The electromagnet's iron in a spring-applied brake, 4,000 a year. Datum: its pole face, rearward positive; angles from +x, anticlockwise from behind.

It pulls a flat armature, 108 mm outside and 44 inside, across a gap of 0.2, worn 0.45. The coil comes on a bobbin 64.4 to 89.6 mm across and 19 long; its leads leave rearward at radius 38.5, 210°. Hot and at low voltage it gives 510 ampere-turns, against 570 N of springs at the worn gap.

On a 99 mm circle lie:
- six springs, 6.5 across and 16.2 long at the 0.2 gap, at 30° and every 60°;
- three posts at 60°, 180° and 300°, with 6 mm press spigots 2.8 long and M4 screws reaching 15.2 deep;
- three M5 screws from behind at 0°, 120° and 240°, 7 deep.

The housing's 108 mm bore centres it. It must draw off over a bearing 42 mm across.

Flux decides the iron. The inner pole, between a 44 mm bore and a 64 mm groove, has 1,700 mm². With 510 ampere-turns over two gaps of 0.45 it carries about 0.8 T, and both poles together pull some 790 N before losses in the iron, against 570 N of springs.

The groove is 64 to 90 mm across and 20 deep, which leaves room for resin round the bobbin. The body is 25 long, so 5 mm of back remains; at 64 mm across that section sees about 1.4 T, which mild steel carries.

S235 hollow bar is turned, then the groove is milled and the holes drilled. The bore of 44 passes the bearing, and the outside is 107.9 for the housing. Springs sit in pockets 7 across and 16 deep in the outer pole. The post holes are reamed to 6 for the first 3.5 mm, with the M4 thread below. Zinc plating keeps off rust.

The part in build123d (millimetres):

```python
"""Magnet body."""

from math import cos, radians, sin, tan
from build123d import *

LEAD = 0.5  # lead-in chamfer
TAP_DRILL = {2: 1.6, 3: 2.5, 4: 3.3, 5: 4.2, 6: 5}
SPIGOT_PLAY = 0.1
BRAKE_OD, BRAKE_ID, BRAKE_PCD, YOKE_L = 108, 44, 99, 25
GROOVE_ID, GROOVE_OD, GROOVE_DEPTH = 64, 90, 20
YOKE_THREAD, SPACER_THREAD = (5, 8.5, 11), (4, 16.5, 18.5)
LEAD_R, LEAD_ANGLE, LEAD_HOLE_D = 38.5, 210, 5
SPRINGS, SPRING_POCKET_D, SPRING_POCKET = 6, 7, 16
SPACER_SEAT_D = 6
SPACER_SEAT_L = 3.5


def polar(r, angle):
    return r * cos(radians(angle)), r * sin(radians(angle))


def circle_of(pcd, count, start=0):
    return [polar(pcd / 2, start + k * 360 / count) for k in range(count)]


def rise(length, angle):
    return length * tan(radians(angle))


def level(z):
    return Plane.XY.offset(z)


def half_section(*points):
    """Half section of a round piece through (r, z); a third number rounds that corner."""
    with BuildSketch(Plane.XZ) as section:
        Polygon(*[p[:2] for p in points], align=None)
        for r, z, radius in (p for p in points if len(p) == 3):
            fillet(section.vertices().sort_by_distance((r, z, 0))[0], radius)
    return section.sketch


def ring_section(inner_d, outer_d, length, edge=0, start=0):
    """Half section of a plain ring, with its edges broken."""
    with BuildSketch(Plane.XZ) as section:
        with Locations((inner_d / 2, start)):
            Rectangle((outer_d - inner_d) / 2, length, align=Align.MIN)
        if edge:
            chamfer(section.vertices(), edge)
    return section.sketch


def tapped(size, thread, drill):
    """A blind tapped hole below its mouth, ending in the drill's point."""
    core = TAP_DRILL[size] / 2
    with BuildPart() as hole:
        revolve(half_section((0, 0), (0, -drill - rise(core, 20)), (core, -drill), (core, -thread), (size / 2, -thread), (size / 2, 0)), Axis.Z)
    return hole.part


YOKE_HOLES, SPACER_HOLES = circle_of(BRAKE_PCD, 3), circle_of(BRAKE_PCD, 3, 60)
SPRING_HOLES = circle_of(BRAKE_PCD, SPRINGS, 30)
LEAD_HOLE = polar(LEAD_R, LEAD_ANGLE)
YOKE_OD = BRAKE_OD - SPIGOT_PLAY

with BuildPart() as body:
    revolve(ring_section(BRAKE_ID, YOKE_OD, YOKE_L, LEAD), Axis.Z)
    revolve(ring_section(GROOVE_ID, GROOVE_OD, GROOVE_DEPTH), Axis.Z, mode=Mode.SUBTRACT)
    with Locations(SPRING_HOLES):
        Cylinder(SPRING_POCKET_D / 2, 2 * SPRING_POCKET, mode=Mode.SUBTRACT)
    with Locations(SPACER_HOLES):
        add(tapped(*SPACER_THREAD), rotation=(180, 0, 0), mode=Mode.SUBTRACT)
        Cylinder(SPACER_SEAT_D / 2, 2 * SPACER_SEAT_L, mode=Mode.SUBTRACT)
    with Locations(level(YOKE_L)):
        with Locations(YOKE_HOLES):
            add(tapped(*YOKE_THREAD), mode=Mode.SUBTRACT)
        with Locations(LEAD_HOLE):
            Hole(LEAD_HOLE_D / 2)

result = body.part
```
